- Job: left hinge arm of a cargo drone's nose door, which swings up 67°.
- Datum: the hinge axis, horizontal and across the aircraft.
- Hinge: a fixed 8 mm pin with a 12 mm shoulder stands outboard from a bracket face 46 mm left of the aircraft's centre. The arm turns on a flanged plain bush, 8 × 10 × 10 mm.
- Door: a 4 mm plastic shell. The arm holds its inner face around a point 99 mm ahead of the axis and 34 mm left of centre. There the inner face lies about 20 mm below the axis and slopes down about 19° toward the front.
- Obstacle: the fixed roof ends 53 mm ahead of the axis, at about the axis's height, with an 8 mm seal under its edge. The arm must pass it through the whole swing.
- Load: 300 N at the hinge, in any direction square to its axis.
- Outdoors, 40 a year.

The roof's edge lies between hinge and door, so a straight arm would hit it. This one drops from the hinge and curves forward and up round the edge. The curve's inner radius is 62 mm about the hinge, and the straight edge from the curve up to the foot comes to 58 mm, which clears the roof's edge at 53 mm and its seal through the whole swing.

It is laser-cut from 4 mm 5052 sheet, which also takes the bend for the foot. The foot is 80 × 20 mm, folded to the shell's slope and held by two M5 screws 60 mm apart, so the plastic is clamped over an area and not at one point.

The leg below the hinge is 20 mm wide. With 300 N at a lever of 74 mm it sees 22,200 / 267 = 83 MPa, well below the sheet's yield. The hinge hole is reamed to 10 mm for the pressed bush.

The part in CadQuery (millimetres):

```python
"""Left door arm. In the finished part X runs aft, Y up and Z to the aircraft's left; the hinge axis runs along Z through X = -757, Y = 1246, and the web's inboard face is Z = 0.
The pod's lines and places are in the aircraft's own axes: x left, y aft, z up."""

import math
import cadquery as cq

X, Z = cq.Vector(1, 0, 0), cq.Vector(0, 0, 1)
BOND = 0.1
POD_ROWS = [  # y, half width, belly, crown
    (-1765, 32, 558, 622), (-1720, 108, 484, 692), (-1600, 207, 402, 798), (-1400, 309, 338, 938), (-1220, 377, 309, 1052), (-810, 477, 288, 1246),
    (-400, 505, 288, 1312), (180, 482, 314, 1292), (500, 428, 376, 1248), (800, 343, 478, 1164), (1050, 244, 594, 1058), (1215, 158, 688, 962)]
POD_FULLNESS = (0.055, 0.155)  # how far shoulders and bilges stand out from an ellipse
HUMP, HUMP_ANGLE, HUMP_SPREAD, HUMP_Y = 0.07, 61, 12, (-800, -380, 300, 720)  # raised back over the wing
NOSE_WALL = 4
NOSE_Y = POD_ROWS[0][0]
# the arm's flange inside the nose; at: x, y
FOOT_AT, FOOT_LENGTH, FOOT_WIDTH, THICK, FOOT_SCREWS = (34, -856), 80, 20, 4, (-30, 30)
DOOR_AXIS_Z = 1246
DOOR_ARM = (62, 86)
DOOR_BRACKET = (30, 18, 3)
DOOR_BRACKET_REACH = 14.5
FRAME_T = 2.5
DOOR_FRAME_Y = -740
BUSH_D = 10
CLEARANCE = 5.5  # M5


def solve(function, low, high):
    """Where function changes sign between low and high."""
    below = function(low) < 0
    for _ in range(24):
        middle = (low + high) / 2
        low, high = (middle, high) if (function(middle) < 0) == below else (low, middle)
    return low


def from_nose(y):
    """A measure along the pod that grows evenly round its blunt tip."""
    return math.sqrt(y - NOSE_Y + 4)


def pod_row(y):
    """Half width, belly and crown at y, on blended parabolas through the rows."""
    runs, run = [from_nose(row[0]) for row in POD_ROWS], from_nose(y)
    k = min(max(sum(r <= run for r in runs) - 1, 0), len(runs) - 2)
    share = min(max((run - runs[k]) / (runs[k + 1] - runs[k]), 0), 1)

    def parabola(middle, column):
        middle = min(max(middle, 1), len(runs) - 2)
        three = range(middle - 1, middle + 2)
        return sum(POD_ROWS[a][column] * math.prod((run - runs[b]) / (runs[a] - runs[b]) for b in three if b != a) for a in three)

    return [parabola(k, column) * (1 - share) + parabola(k + 1, column) * share for column in (1, 2, 3)]


def ease(value, start, stop):
    share = min(max((value - start) / (stop - start), 0), 1)
    return share - math.sin(2 * math.pi * share) / (2 * math.pi)


def pod_point(y, angle):
    """A point of the section at y. The angle runs from the left flank over the crown."""
    half, belly, crown = pod_row(y)
    c, s = math.cos(math.radians(angle)), math.sin(math.radians(angle))
    full = (POD_FULLNESS[0] * (1 + s) + POD_FULLNESS[1] * (1 - s)) / 2 * (half / max(row[1] for row in POD_ROWS)) ** 1.5
    hump = HUMP * (ease(y, *HUMP_Y[:2]) - ease(y, *HUMP_Y[2:]))
    swell = 1 + full * abs(2 * s * c) ** 2.7 + hump * sum(math.exp(-((angle - a) / HUMP_SPREAD) ** 2) for a in (HUMP_ANGLE, 180 - HUMP_ANGLE))
    return cq.Vector(half * swell * c, y, (belly + crown) / 2 + (crown - belly) / 2 * swell * s)


def pod_plane(y, angle):
    """The tangent plane of the pod: X aft, Z outward."""
    aft, across = pod_point(y + 0.1, angle) - pod_point(y - 0.1, angle), pod_point(y, angle + 0.05) - pod_point(y, angle - 0.05)
    return cq.Plane(pod_point(y, angle), aft, aft.cross(across))


def on_pod(at):
    """The point on the pod's surface under a point near it."""
    for _ in range(2):
        half, belly, crown = pod_row(at.y)
        plane = pod_plane(at.y, math.degrees(math.atan2((2 * at.z - belly - crown) / (crown - belly), at.x / half)))
        at = at - plane.zDir * (at - plane.origin).dot(plane.zDir)
    return at


def above_pod(place, x, y):
    """How far a point of a tangent plane lies outside the pod."""
    at = place.toWorldCoords((x, y, 0))
    return (at - on_pod(at)).dot(place.zDir)


def foot_place(x, y):
    """On the nose, over the middle of a fitting's flange: X aft along its bend, Y inboard."""
    place = pod_plane(y, solve(lambda a: pod_point(y, a).x - x, 0, 180))
    return cq.Plane(place.origin, place.zDir.cross(X), place.zDir)


def below_axis(r, angle):
    """A point of the arm round the hinge axis, at an angle ahead of straight down."""
    return -r * math.sin(math.radians(angle)), -r * math.cos(math.radians(angle))


DOOR_AXIS = cq.Vector(DOOR_FRAME_Y - FRAME_T - DOOR_BRACKET_REACH, DOOR_AXIS_Z, 0)  # y, z

# How far under the nose's outside a flat flange lies; it is bedded in adhesive.
place = foot_place(*FOOT_AT)
foot_depth = NOSE_WALL + BOND + max(above_pod(place, a * FOOT_LENGTH / 2, b * FOOT_WIDTH / 2) for a in (-1, 1) for b in (-1, 1))

# The two ends of the axis round which the flange is bent, drawn in (y, z).
ends = [place.toWorldCoords((k * FOOT_LENGTH / 2, -FOOT_WIDTH / 2, -foot_depth - 2 * THICK)) for k in (1, -1)]
aft, ahead = (cq.Vector(end.y, end.z, 0) for end in ends)
along = (aft - ahead).normalized()
inward, boss = along.cross(Z), DOOR_BRACKET[1] / 2 + 1
out = inward * -1

# Web: a curved arm from the flange round to the hinge boss
inner, outer = DOOR_ARM
start, corner = aft - DOOR_AXIS, ahead - DOOR_AXIS
heel = corner + inward * boss
meet = math.degrees(math.asin(boss / inner))
diagonal = boss * math.sqrt(0.5)
web = (
    cq.Workplane("XY", origin=DOOR_AXIS.toTuple())
    .moveTo(start.x, start.y)
    .lineTo(corner.x, corner.y)
    .lineTo(heel.x, heel.y)
    .lineTo(*below_axis(outer, 45))
    .threePointArc(below_axis(outer, 22.5), (0, -outer))
    .threePointArc((diagonal, boss - outer - diagonal), (boss, boss - outer))
    .lineTo(boss, 0)
    .threePointArc((0, boss), (-boss, 0))
    .lineTo(*below_axis(inner, meet))
    .threePointArc(below_axis(inner, (meet + 45) / 2), below_axis(inner, 45))
    .close()
    .moveTo(0, 0)
    .circle(BUSH_D / 2)
    .extrude(THICK)
)

# Flange, folded down from the web's upper edge
bend = place.zDir.getAngle(X)


def folded(r, angle, length=0):
    """A point of the flange's section, r from the bend's axis and length past the bend."""
    s, c = math.sin(angle), math.cos(angle)
    return r * s + length * c, r * c - length * s - THICK


flange = (
    cq.Workplane(cq.Plane(ahead, out, along))
    .moveTo(0, 0)
    .lineTo(0, THICK)
    .threePointArc(folded(2 * THICK, bend / 2), folded(2 * THICK, bend))
    .lineTo(*folded(2 * THICK, bend, FOOT_WIDTH))
    .lineTo(*folded(THICK, bend, FOOT_WIDTH))
    .lineTo(*folded(THICK, bend))
    .threePointArc(folded(THICK, bend / 2), (0, 0))
    .close()
    .extrude(FOOT_LENGTH)
)

# Screw holes through the flange
screw_holes = (
    cq.Workplane(cq.Plane((aft + ahead) * 0.5 - Z * THICK, along, out * math.sin(bend) + Z * math.cos(bend)))
    .pushPoints([(x, FOOT_WIDTH / 2) for x in FOOT_SCREWS])
    .circle(CLEARANCE / 2)
    .extrude(3 * THICK)
)

result = web.union(flange).cut(screw_holes)
```
